Join a bought gripper to the end plate of a lift, so that it can be changed without disturbing its alignment.

Datum: underside of the end plate z = 0, centre x = y = 0.
- End plate: 110 x 44 mm, M5 threads, 12 mm deep, at x = ±34, y = ±14.
- Gripper: a body 52 x 26 mm with 4 mm corners. Its top should bear on the end plate. On the face y = -13 it has M4 threads at x = ±17, z = -7. A round boss begins 17 mm below the end plate, and nothing may reach it.

The gripper carries a 5 kg order at y = -15, 210 mm below the end plate. The lift leans 30°, so 43 N pull along z and 25 N push sideways toward +y. That is about 6 N m at the end plate, and 5 N m about the line through the gripper's M4 threads. Air lines pass close by, so nothing should stick out beyond the end plate. One per machine, 20 machines a year.

The gripper's two M4 screws sit at one height, so on them alone it could tilt about the line through them under 5 N m. The adapter is therefore a collar: a socket milled right through a 92 x 44 x 14 mm block of 6061. The gripper's body passes up through it and bears on the end plate. The socket is 52.2 x 26.1 mm, so the body has 0.1 mm a side in width and 0.05 in depth, and a 0.5 mm chamfer leads it in.

Fourteen millimetres is as deep as makes sense, since the boss starts at 17.

Four M5 screws go up into the end plate, their heads sunk 7 mm, with 7 mm of metal above them. Two M4 screws enter from the side, also sunk, and draw the body against the socket's wall. Undoing these two frees the gripper, and the collar stays in place with the alignment.

The block is as deep as the end plate and narrower, so nothing sticks out.

The part in build123d (millimetres):

```python
"""Gripper adapter."""

from collections import namedtuple
from build123d import *

Y = Vector(0, 1, 0)
Z = Vector(0, 0, 1)
CUT = Mode.SUBTRACT
LEAD_IN = 0.5  # chamfer at the mouth of bores, seats and sockets
BAY_X = -300
AXIS_X = BAY_X / 2
INCLINE, LIFT_STROKE = 30, 80  # the hook is taken at the end of the stroke
LIFT = Pos(AXIS_X, -956, 1813) * Rot(-INCLINE, 0, 0)
END_D = 44
END_T = 12
END_TOP = -LIFT_STROKE - 4
HAND = LIFT * Pos(0, 0, END_TOP - END_T)
ADAPTER_W, ADAPTER_T = 92, 14
GRIPPER_W = 52
GRIPPER_T = 26
PITCH = {3: 0.5, 4: 0.7, 5: 0.8, 6: 1, 8: 1.25, 10: 1.5}
CLEAR = {3: 3.4, 4: 4.5, 5: 5.5, 6: 6.6, 8: 9}
COUNTERBORE = {4: 8, 5: 10, 6: 11}
WASHER = {5: (5.3, 10, 1), 6: (6.4, 12, 1.6), 8: (8.4, 16, 1.6)}  # ISO 7089


def about(middle, size):
    return (middle - size / 2, middle + size / 2)


def inset(limits, by):
    return (limits[0] + by, limits[1] - by)


def facing(way, points, x_dir=None):
    """Places at the points, their z along way."""
    return [Location(Plane(tuple(p), x_dir=x_dir, z_dir=way)) for p in points]


def spot(frame, *point):
    """A point of a unit's datum, on the cabinet's."""
    return (frame * Pos(*point)).position


class Fixing(namedtuple("Fixing", "kind d length places frame", defaults=(Location(),))):
    """Like fasteners. Each place lies under the head, its z pointing out of the work."""

    @property
    def name(self):
        return f"{self.kind} M{self.d}" + (f"x{self.length}" if self.length else "")

    def on(self, frame=None):
        """The places on another datum."""
        return self.places if frame is None else [frame.inverse() * self.frame * p for p in self.places]

    def clinch(self, grip):
        """The clinch nuts that these screws reach through grip."""
        return Fixing("CLINCH", self.d, 0, [p * Pos(0, 0, -grip) * Rot(180, 0, 0) for p in self.places], self.frame)

    def nuts(self, grip):
        """The nuts on these studs."""
        return Fixing("ISO4032", self.d, 0, [p * Pos(0, 0, grip) for p in self.places], self.frame)

    def washers(self, grip=None, kind="ISO7089"):
        """The washers under these heads, or on these studs."""
        return Fixing(kind, self.d, 0, [p * Pos(0, 0, grip or -WASHER[self.d][2]) for p in self.places], self.frame)

    def threads(self, start, depth, frame=None):
        """The tapped holes of a bought unit that these screws go into."""
        return [thread(self.d, PITCH[self.d], spot(p, 0, 0, -start), spot(p, 0, 0, -start - depth)) for p in self.on(frame)]


def thread(d, pitch, start, end, male=False):
    return {"male": male, "d": d, "pitch": pitch, "from": list(start), "to": list(end)}


CAP = "ISO4762"
ADAPTER_SCREWS = Fixing(CAP, 5, 16, facing(-Z, [(x, y, -7) for x in (-34, 34) for y in (-14, 14)]), HAND)
GRIPPER_SCREWS = Fixing(CAP, 4, 16, facing(-Y, [(x, -END_D / 2 + 4.5, -ADAPTER_T / 2) for x in (-17, 17)]), HAND)


def rounds(places, d, z0, z1, mode=Mode.ADD):
    """A cylinder from z0 to z1 along the z of each place."""
    with Locations(*(p * Pos(0, 0, (z0 + z1) / 2) for p in places)):
        Cylinder(d / 2, abs(z1 - z0), mode=mode)


def lead_in_socket(part, z, a, b):
    """A chamfer round the mouth of a socket at that height, between the limits a and b."""
    mouth = part.edges().filter_by_position(Axis.Z, *about(z, 0.01)).filter_by_position(Axis.X, *inset(a, -0.01)).filter_by_position(Axis.Y, *inset(b, -0.01))
    chamfer(mouth, LEAD_IN)


def holes(fixing, d, depth, start=0, frame=None):
    """Holes from start to depth under the heads."""
    rounds(fixing.on(frame), d, -start, -depth, CUT)


def clearance(*fixings, depth=8, frame=None):
    for fixing in fixings:
        holes(fixing, CLEAR[fixing.d], depth, frame=frame)


def counterbored(fixing, depth, above, frame=None):
    clearance(fixing, depth=depth, frame=frame)
    rounds(fixing.on(frame), COUNTERBORE[fixing.d], 0, above, CUT)


def across(axis, limits):
    """The sketch plane at one end of a span, so that extruding runs through it. Its coordinates are (y, z), (x, z) or (x, y)."""
    return {"x": Plane.YZ.offset(min(limits)), "y": Plane.XZ.offset(-max(limits)), "z": Plane.XY.offset(min(limits))}[axis]


def prism(axis, limits, points, radius=0, mode=Mode.ADD):
    """A polygon, its corners rounded, extruded through a span."""
    plane = across(axis, limits)
    with BuildSketch(plane) as outline:
        Polygon(*points, align=None)
        if radius:
            fillet(outline.vertices(), radius)
    extrude(outline.sketch, max(limits) - min(limits), dir=plane.z_dir, mode=mode)


def window(axis, limits, a, b, radius=2, mode=CUT):
    """A rounded rectangle through a span."""
    prism(axis, limits, [(a[0], b[0]), (a[1], b[0]), (a[1], b[1]), (a[0], b[1])], radius, mode)


GRIPPER_POCKET = (about(0, GRIPPER_W + 0.2), about(0, GRIPPER_T + 0.1), 3.5)

with BuildPart() as adapter:
    window("z", (-ADAPTER_T, 0), about(0, ADAPTER_W), about(0, END_D), 3, Mode.ADD)
    window("z", (-ADAPTER_T, 0), *GRIPPER_POCKET)
    lead_in_socket(adapter, -ADAPTER_T, *GRIPPER_POCKET[:2])
    counterbored(ADAPTER_SCREWS, 7, 7)
    counterbored(GRIPPER_SCREWS, 6, 5)

result = adapter.part
```
